The topmost weight of a selectorised stack is lifted every time, so it sets the machine's lightest load: about 5 kg, together with 0.8 kg of stem and fittings. It slides on two 19.8 mm rods, 150 apart, in flanged bushes of 23 outside diameter, 16.5 long, with 30 mm flanges on top. Midway between them a 20 mm stem passes through and must move with the plate; it has a 10 mm cross hole, front to back, 12.5 above the plate's underside. Small extra weights of 2 kg each may be laid on the bush flanges. The plates below are 100 deep and 25 high. We need 300 a year.

About 4.2 kg is left for the plate itself. I cut it from the same 100 x 25 flat bar in S235 as the plates below, so the length is the only thing to settle: 222 mm weighs 4.1 kg once the holes are out. That still reaches 21 mm past the bush flanges, which carry the extra weights.

The bushes go into 23 mm holes, 75 mm to each side of the stem. The bar's 25 mm holds their full length, with the flanges standing on the top face.

The stem's hole is 20.25, a close fit that keeps it upright. A 10 mm cross hole through the plate's mid-height lines up with the stem's, and a spring pin joins the two. This pin only carries the plate and what lies on it, because the selected weights hang from the stem directly.

The bar is sawn and drilled, and gets a thin coat of paint that hardly adds to the stack's height.

The model, in CadQuery:

```python
"""Top plate."""

import cadquery as cq

BUSH = (20, 23, 16.5, 30)
ROD_GAP = 150
PLATE = (365, 100, 25)
TOP_PLATE = 222
PLATE_EDGE = 2
STEM = 20
RODS = (-ROD_GAP / 2, ROD_GAP / 2)

length = TOP_PLATE
centre = STEM + 0.25
cross = 10

weight = (
    cq.Workplane("XY")
    .box(length, PLATE[1], PLATE[2], centered=(True, True, False))
    .edges("|X")
    .fillet(PLATE_EDGE)
    .faces(">Z")
    .workplane(origin=(0, 0, PLATE[2]))
    .hole(centre)
    .pushPoints([(u, 0) for u in RODS])
    .hole(BUSH[1])
    .faces(">Y")
    .workplane(centerOption="CenterOfMass")
    .hole(cross)
)

result = weight
```
